A robot's wrist camera sits in a housing of two metal halves, and their seam must keep out dust and splashed water (IP54) although both halves are painted castings with milled seam faces. The seam's outline is 72 by 58 mm, with its two 72 mm sides bowed outward to 180 mm radius and corners of about 25 mm radius; one half is flat, and the other has a ledge all round the outside, 2 mm wide and 1 mm below a lip that touches the flat half. Four small screws draw the halves together, so the seal must close with little force; nothing may show outside the outline, and 1,000 housings are built a year.

With little clamping force over a long seam, the seal must be very soft. Closed-cell foam gives way easily and still lets no water through.

It is cut 1.5 mm thick for a ledge 1 mm deep. Once the lip meets the flat half, the foam is squeezed by a third. The lip takes the rest of the screws' force, so the foam can't be crushed further.

The inner edge follows the lip exactly, 2 mm inside the outline, which locates the ring during assembly. The outer edge stays 0.2 mm inside the outline, so that the foam doesn't stand out past it; it can still be seen as a line 1 mm high in the seam. That leaves a ring 1.8 mm wide.

Being flat, it is cut by laser straight from sheet and needs no mould for the bowed sides and rounded corners.

The model, in CadQuery:

```python
"""Camera gasket."""

import math
import cadquery as cq

HOOD = ((14, 45, 103, 36), (26, 45, 103, 36), (38, 45.5, 102.5, 35.5), (48, 47, 100, 33.5), (56, 51, 94.5, 29), (61, 56, 88.5, 22.5), (63.3, 62, 82, 14), (64, 67, 77, 6.5))
BOW_R = 180  # the broad sides are slightly bowed
SEAM_REBATE, SEAM_GASKET_T = (2, 1), 1.5


def cushion(depth, width, corner, inset, thickness):
    """A rounded rectangle whose sides at +x and -x are bowed."""
    x, y, r = depth / 2 - inset, width / 2 - inset, BOW_R - inset
    end = x - r + math.sqrt(r * r - y * y)
    return (
        cq.Workplane("XY")
        .moveTo(end, -y)
        .threePointArc((x, 0), (end, y))
        .lineTo(-end, y)
        .threePointArc((-x, 0), (-end, -y))
        .close()
        .extrude(thickness)
        .edges("|Z")
        .fillet(corner - inset)
    )


def camera_outline(row, inset, thickness):
    _, near, far, half = row
    corner = 0.43 * min(far - near, 2 * half)
    return cushion(far - near, 2 * half, corner, inset, thickness).translate(((near + far) / 2, 0, 0))


def make_seam_gasket():
    gasket = camera_outline(HOOD[0], 0.2, SEAM_GASKET_T)
    return gasket.cut(camera_outline(HOOD[0], SEAM_REBATE[0], SEAM_GASKET_T))


result = make_seam_gasket()
```
